- Front plate for the controls of a mains-powered heat sealer. It frames a display, a knob and two buttons.
- Datum: the knob's axis where it meets the face. The panel's plane leans back 8 degrees; y runs up it.
- Bezel opening: 146 mm wide, up to y = 76, upper corners of 9.5 mm radius. Below y = -26.5 a drawer front moves. The bezel's face is bowed to 300 mm radius about a horizontal axis at y = 10.8, and the panel must continue it.
- Bezel ledges, 2 mm thick, lie 11 mm behind the plane, with screw holes at x = ±64, y = -8 and 45.
- The circuit board's front is 13 mm behind the plane. Its holes match the ledges', with two more at x = ±18, y = -11. Screws come from behind.
- Knob: 24.5 mm. Buttons: 14 mm, at x = ±39, y = 0. Pushes of 4 and 2.6 N land on the board, which must not give.
- Window: flat, 70 x 36.5 x 1 mm, centred at y = 44.5, bonded from the front, nowhere proud.
- Wiped with alcohol; 1,500 a year.

A bowed plate with recesses and screw bosses is a moulding at 1,500 a year. I use flame-retardant ABS, because the panel is part of a mains appliance's case.

- **Plate:** 3 mm thick, bowed to 300 mm radius like the bezel, with about 0.6 mm of gap at the sides.
- **Window seat:** a flat window in a bowed face would stand proud at its upper and lower edges. Over half its height the face falls 18.25² / (2 x 300) = 0.56 mm. A seat only 0.6 mm deeper than the window's thickness would leave 0.04 mm at those two edges, and 0.1 mm of glue would lift them 0.06 mm proud. So I make the seat 0.8 mm deeper than the window's thickness, 1.8 mm at the middle: on 0.1 mm of glue the edges lie 0.8 - 0.1 - 0.56 = 0.14 mm below the face. The window is bonded on a land 3.5 mm wide round the display's opening, and the land is still 1.2 mm thick at its thinnest.
- **Holes:** those for knob and buttons leave about 0.4 mm or more all round, so nothing rubs.
- **Bosses:** four reach back to the bezel's ledges, so one screw each clamps board, ledge and panel. Two more, 2 mm longer, meet the board directly beside the knob and hold it against the pushes.

All six have 2.3 mm pilot holes for 2.9 mm self-tapping screws.

CAD program (build123d, mm):

```python
"""Control panel."""

import math
from build123d import *

WALL = 3
DRAFT = 1
GAP = 0.3
BOSS_D = 6
PILOT_D = 2.3
WIDTH = 178
FACE_Y, FACE_Z, FACE_R = -43, 212, 300  # crest and radius of the bowed face
OPENING_W = 146
OPENING_R = 9.5
DOOR_GAP = 0.6
LEDGE = 2
KNOB_Z, TILT, PANEL_BOTTOM, PANEL_TOP = 243, 8, -25.3, 75.5
KNOB_D = 24.5
BUTTON_X = 39
BUTTON_D = 14
WINDOW_W, WINDOW_H, WINDOW_Z, WINDOW_T, WINDOW_SUNK, WINDOW_LAND = 70, 36.5, 287, 1, 0.8, 3.5  # sunk for the bow and 0.1 of glue
KEYS_DOWN = 13
DISPLAY_Y = 44.5
PANEL_SCREWS = [(x, y) for x in (-64, 64) for y in (-8, 45)]
KEYS_SCREWS = [(-18, -11), (18, -11)]
SIDES = (-1, 1)
DOWN = Rot(180, 0, 0)
SIDE = {s: Rot(0, 90 * s, 0) for s in SIDES}
HANGING = (Align.CENTER, Align.CENTER, Align.MAX)


def face_y(z):
    return FACE_Y + FACE_R - math.sqrt(FACE_R**2 - (z - FACE_Z) ** 2)


PANEL_AT = Pos(0, face_y(KNOB_Z), KNOB_Z) * Rot(90 - TILT, 0, 0)
WINDOW_AT = Pos(0, face_y(WINDOW_Z), WINDOW_Z) * Rot(90 - math.degrees(math.asin((WINDOW_Z - FACE_Z) / FACE_R)), 0, 0) * Pos(0, 0, -WINDOW_SUNK - WINDOW_T)


def bosses(places, length, depth):
    """Leaves screw bosses standing in the hollow being built; each place is the middle of a boss's end, with z out of its hole."""
    with Locations(*places):
        Cone(BOSS_D / 2 + length * math.tan(math.radians(DRAFT)), BOSS_D / 2, length, align=HANGING, mode=Mode.SUBTRACT)
        Cone(PILOT_D / 2 - depth * math.tan(math.radians(DRAFT / 2)), PILOT_D / 2, depth, align=HANGING)


def bow(radius):
    """The cylinder of the bowed face, seen from the control panel."""
    return PANEL_AT.inverse() * Pos(0, FACE_Y + FACE_R, FACE_Z) * SIDE[1] * Cylinder(radius, 2 * WIDTH, rotation=(0, 0, 90), mode=Mode.PRIVATE)


def panel_body():
    face = bow(FACE_R)
    with BuildPart() as body:
        with BuildSketch(Plane.XY.offset(-KEYS_DOWN - 1)) as outline:
            with Locations((0, (PANEL_BOTTOM + PANEL_TOP) / 2)):
                Rectangle(OPENING_W - 2 * DOOR_GAP + 0.2, PANEL_TOP - PANEL_BOTTOM + 0.2)
            fillet(outline.vertices().group_by(Axis.Y)[-1], OPENING_R - GAP)
        extrude(amount=KEYS_DOWN + WALL, taper=0.6)
        add(face, mode=Mode.INTERSECT)
        with BuildSketch(Plane(PANEL_AT.inverse() * WINDOW_AT)):
            RectangleRounded(WINDOW_W + 0.2, WINDOW_H + 0.2, 2.1)
        extrude(amount=WALL, taper=-8, mode=Mode.SUBTRACT)
        with BuildSketch(Plane.XY.offset(-KEYS_DOWN + WALL)):
            with Locations((0, DISPLAY_Y)):
                RectangleRounded(WINDOW_W - 2 * WINDOW_LAND, WINDOW_H - 2 * WINDOW_LAND, 1)
        extrude(amount=KEYS_DOWN, mode=Mode.SUBTRACT)
        for x, d in ((-BUTTON_X, BUTTON_D), (0, KNOB_D), (BUTTON_X, BUTTON_D)):
            with Locations((x, 0, -KEYS_DOWN / 4)):
                Cone(d / 2 + GAP, d / 2 + GAP + 0.15, KEYS_DOWN / 1.5, mode=Mode.SUBTRACT)
    return body.part


def panel_hollow():
    inside = bow(FACE_R - WALL)
    with BuildPart() as hollow:
        add(inside)
        bosses([Pos(x, y, LEDGE - KEYS_DOWN) * DOWN for x, y in PANEL_SCREWS], KEYS_DOWN, 7.3)
        bosses([Pos(x, y, -KEYS_DOWN) * DOWN for x, y in KEYS_SCREWS], KEYS_DOWN, 9.5)
    return hollow.part


body = panel_body()
hollow = panel_hollow()

with BuildPart() as piece:
    add(body)
    add(hollow, mode=Mode.SUBTRACT)

result = piece.part
```
